Condensed R134a leaves the lowest tube of a chiller's condenser and has to reach the filter-drier behind it. Please design the pipe between them.

Datum: x to the right of the cabinet's middle, y back from the front, z above the floor, in mm.

- Condenser tube: bore 6.2, mouth at (-159, 23, 37), facing left.
- Drier inlet: bore 6.1, mouth at (-139.2, 200, 49.3), facing the front.
- The condenser's end plate has its outer face at x = -151.6 and ends at y = 124. Two screws in its foot, at x = -166, y = 68 and 108, stand up to z = 28.
- The base's upturned edge has its inner face at x = -184.3.

The flow is estimated at 3.4 g/s, with a density of 1.15 g/cm³. Design pressure is 20 bar. Neither end moves. The joints are permanent and gas-tight. Volume: 1,500 a year.

The pipe must get round the end plate, over two screws and up 12.3 mm to the drier. It is soft copper tube, 6 x 0.8 mm, bent in one piece.

From the condenser it runs out to x = -176, then slants back, inward and upward in one straight run. That slant takes up the difference in height, so no bend is spent on it alone. It crosses the first screw with nearly 11 mm to spare. Two shallow bends then bring it into line with the drier.

All three bends have a radius of 12 mm, two diameters, for a single tool. The ends stay straight and enter each bore by 8 mm. The gaps of 0.1 and 0.05 mm a side draw in silver braze, so the tube needs no flaring.

The 4.4 mm bore is ample: 3.4 g/s is 3 cm³/s, and over 15.2 mm² that gives 0.2 m/s.

The part in CadQuery (millimetres):

```python
"""Liquid line."""

import cadquery as cq

BASE_T = 2
FOOT_H = 20
FLOOR = FOOT_H + BASE_T
TUBE_PITCH, HAIRPINS, TUBE_END = 25, 8, -159
FRONT_ROW = [cq.Vector(0, 23, 37 + k * TUBE_PITCH) for k in range(HAIRPINS)]
SPACER = (8, 4.3, 15)
COIL_IN = -128
CLIP_D = 20
CLIP_R = 12.3
CAPILLARY_R = CLIP_D / 2 + 1.2
DRIER_AT = cq.Vector(COIL_IN - CAPILLARY_R, 200, FLOOR + SPACER[2] + CLIP_R)
LIQUID_LINE = (
    6,
    0.8,
    12,
    [
        FRONT_ROW[0] + cq.Vector(TUBE_END + 8, 0, 0),
        FRONT_ROW[0] + cq.Vector(-176, 0, 0),
        cq.Vector(-162, 140, DRIER_AT.z),
        DRIER_AT - cq.Vector(0, 35, 0),
        DRIER_AT + cq.Vector(0, 8, 0),
    ],
)


def pipe(d, wall, radius, corners):
    path = cq.Wire.makePolygon(corners).fillet(radius)
    start = cq.Plane(origin=corners[0], normal=corners[1] - corners[0])
    return cq.Workplane(start).circle(d / 2).circle(d / 2 - wall).sweep(path)


result = pipe(*LIQUID_LINE)
```
